The upper tank of a cleaning robot has a dry tunnel through it that opens at the nose, and this cover closes the opening while letting the sensors see out. Heights are from the tank's lower edge, widths from the centreline. The opening is 513 wide and 235 high, in a nose that curves both ways. It has no lower rim: it runs down to the tank's lower edge, 3 above the top of the lower tank. Threaded bosses, standing 1.5 mm off the skin, sit 281 to each side at heights 33 and 250.

Behind the cover, two colour and depth cameras, each 90 × 25 mm, look straight ahead on the centreline at 110 and 197, with their fronts 29 and 9 behind the line of the skin. Two 20 mm ultrasonic sensors mount in it, 170 to each side at 65. Tank hooks, when closed, stay beyond 315 on each side. Expect splashes, cleaning agents and light knocks; 300 a year.

A large, thin, doubly curved panel at 300 a year suits thermoforming: one single-sided mould, then trimming. I use 3 mm ABS. The panel leaves its mould along a line tilted 12° upward, which matches the lean of the nose.

It follows the tank's skin 1.55 mm off, so it rests on the bosses and not on the tank. At 592 wide it overlaps the opening by about 39 mm each side and stays inside the hooks. It runs up to 280, 45 past the opening's top at the middle, so splashes at its sides and top have to turn a corner to get in. The bottom has no rim to overlap. A lower edge trimmed along the mould's tilted line rises toward the middle: at about 9 up near its corners it would be 17 up on the centreline, and leave a slot 13 to 20 mm high above the lower tank, straight into the tunnel. So I trim the outline from straight ahead, with the lower edge level, 3 below the tank's lower edge and thus as low as the lower tank's top. That top has a rounded edge, which leaves a gap of about 5 mm, open only to splashes from below.

Everything else is trimmed after forming: four 5.5 mm screw holes, two 20 mm holes that hold the ultrasonic sensors, and two windows of 100 × 34 mm. The windows leave about 5 mm round each camera. Left open, they would let splashes past the cameras into the dry tunnel, so behind each I glue a clear 2 mm acrylic pane, 120 × 54 mm, all round. The panes are flat and the cover is curved, so I use neutral silicone, which fills the gap of up to 1 mm. They stay about 3 mm clear of the cameras, and need wiping as the lenses would. Try the cameras through the panes, which can throw glare into the lenses.

The lower camera sits too deep for its window. Its front is 33 mm behind the cover's outer face, so the window cuts the view of its end lenses, 30 off centre, at about 31° outward; depth cameras of this size commonly see about 43° to each side. I ask the designer of the camera bracket to bring it 20 mm forward, on two M3 standoffs 20 mm long. Its front is then 13 mm behind the outer face, and the window leaves its end lenses about 57°. The model below is the cover alone, without the panes.

The part in CadQuery (millimetres):

```python
"""Front face.

In the sums below, the tank's lower edge is at z = 635. The finished part lies in its mould's frame:
z is the way it leaves the mould, y points down, and the origin is 145 above the tank's lower edge.
"""

import math
import cadquery as cq

SIDES = (1, -1)  # right, left
CLEAR = {3: 3.4, 4: 4.5, 5: 5.5, 6: 6.6, 8: 9, 10: 11}  # clearance holes, ISO 273 medium
WAIST_Y = 480  # the widest place
FULL_REAR, FULL_FRONT = 3.8, 3.3  # how square the plan is: 2 would be an ellipse
UPPER_ROWS = [(600, 470, -27, 1264), (680, 465, -8, 1258), (770, 456, 18, 1244), (870, 444, 50, 1216), (950, 417, 88, 1176), (1010, 368, 137, 1120), (1060, 301, 205, 1040), (1095, 228, 280, 930), (1115, 148, 355, 790), (1122, 76, 420, 660)]  # height, half width, rear, front
INSERT_COLLAR = 1.5
CAMERA_Z = (832, 745)
COVER_GAP, COVER_T = INSERT_COLLAR + 0.05, 3
COVER_OUT = COVER_GAP + COVER_T
FACE_X, FACE_Z = 296, (632, 915)  # front face: half width, lower and upper edge; the lower is 3 below the tank's
FACE_SCREWS, FACE_SONARS = [(s * 281, z) for s in SIDES for z in (668, 885)], [(s * 170, 700) for s in SIDES]
SONAR_D = 20


def sin(degrees):
    return math.sin(math.radians(degrees))


def cos(degrees):
    return math.cos(math.radians(degrees))


def outline(half, rear, front, count=14):
    """Points round a plan that lies between an ellipse and a rectangle."""
    rays = [(cos(90 * k / count), sin(90 * k / count)) for k in range(count + 1)]
    nose, tail = [[(half * c / (abs(c) ** n + s**n) ** (1 / n), WAIST_Y + (end - WAIST_Y) * s / (abs(c) ** n + s**n) ** (1 / n)) for c, s in rays] for end, n in ((front, FULL_FRONT), (rear, FULL_REAR))]
    right = nose[::-1] + tail[1:]
    return right + [(-x, y) for x, y in right[-2:0:-1]]


def ring(points):
    edge = cq.Edge.makeSpline([cq.Vector(p) for p in points], periodic=True, parameters=list(range(len(points) + 1)))
    return cq.Wire.assembleEdges([edge])


def upper_tank():
    """The upper tank's outer shape, lofted through its rows."""
    runs = [0.0]
    for a, b in zip(UPPER_ROWS, UPPER_ROWS[1:]):
        runs.append(runs[-1] + math.dist(a[:2], b[:2]))
    tail, nose = [cq.Edge.makeSpline([cq.Vector(row[1], row[k], row[0]) for row in UPPER_ROWS], parameters=runs) for k in (2, 3)]
    rows = [[edge.positionAt(runs[-1] * k / 24, mode="parameter") for edge in (tail, nose)] for k in range(25)]  # even steps keep the loft from waving
    return cq.Solid.makeLoft([ring([(x, y, a.z) for x, y in outline(a.x, a.y, b.y)]) for a, b in rows])


dome = upper_tank()
skin = max(dome.Faces(), key=lambda f: f.Area())


def around(gap):
    """The body that lies so far outside the dome."""
    u0, u1, v0, v1 = skin._uvBounds()
    rows = []
    for v in range(31):
        row = []
        for u in range(84):
            normal, point = skin.normalAt(u0 + (u1 - u0) * u / 84, v0 + (v1 - v0) * v / 30)
            row.append(point + normal * gap)
        rows.append(row)
    for k, z in ((0, UPPER_ROWS[0][0] - 2), (-1, UPPER_ROWS[-1][0] + gap)):
        rows[k] = [(p.x, p.y, z) for p in rows[k]]
    return cq.Solid.makeLoft([ring(row) for row in rows])


def on_front(x, z):
    """The point where a line from straight ahead first meets the dome."""
    line = cq.Edge.makeLine(cq.Vector(x, 2000, z), cq.Vector(x, WAIST_Y, z))
    return max((v.Center() for v in line.intersect(dome).Vertices()), key=lambda p: p.y)


def peg(spot, d, z0, z1):
    """A cylinder square to the cover's outside."""
    point = on_front(*spot)
    normal = skin.normalAt(point)
    return cq.Solid.makeCylinder(d / 2, z1 - z0, point + normal * (COVER_OUT + z0), normal)


FACE = cq.Plane(origin=(0, 1240, 780), xDir=(1, 0, 0), normal=(0, cos(12), sin(12)))

# the outline is cut from straight ahead, which makes its lower edge level
trim = (
    cq.Workplane("XZ", origin=(0, 1360, sum(FACE_Z) / 2))
    .rect(2 * FACE_X, FACE_Z[1] - FACE_Z[0])
    .extrude(380)
    .edges("|Y")
    .fillet(24)
)

# windows; a clear pane is glued behind each
panes = (
    cq.Sketch()
    .push([(0, FACE.toLocalCoords(on_front(0, z)).y) for z in CAMERA_Z])
    .rect(100, 34)
    .reset()
    .vertices()
    .fillet(12)
)
windows = cq.Workplane(FACE).workplane(offset=-260).placeSketch(panes).extrude(380)

shell = (
    cq.Workplane(obj=around(COVER_OUT))
    .intersect(trim, clean=False)
    .cut(cq.Workplane(obj=around(COVER_GAP)), clean=False)
    .cut(windows, clean=False)
)
for spots, d in ((FACE_SCREWS, CLEAR[5]), (FACE_SONARS, SONAR_D)):
    for spot in spots:
        shell = shell.cut(cq.Workplane(obj=peg(spot, d, -9, 6)), clean=False)

result = cq.Workplane(obj=FACE.toLocalCoords(shell.solids().val()))
```
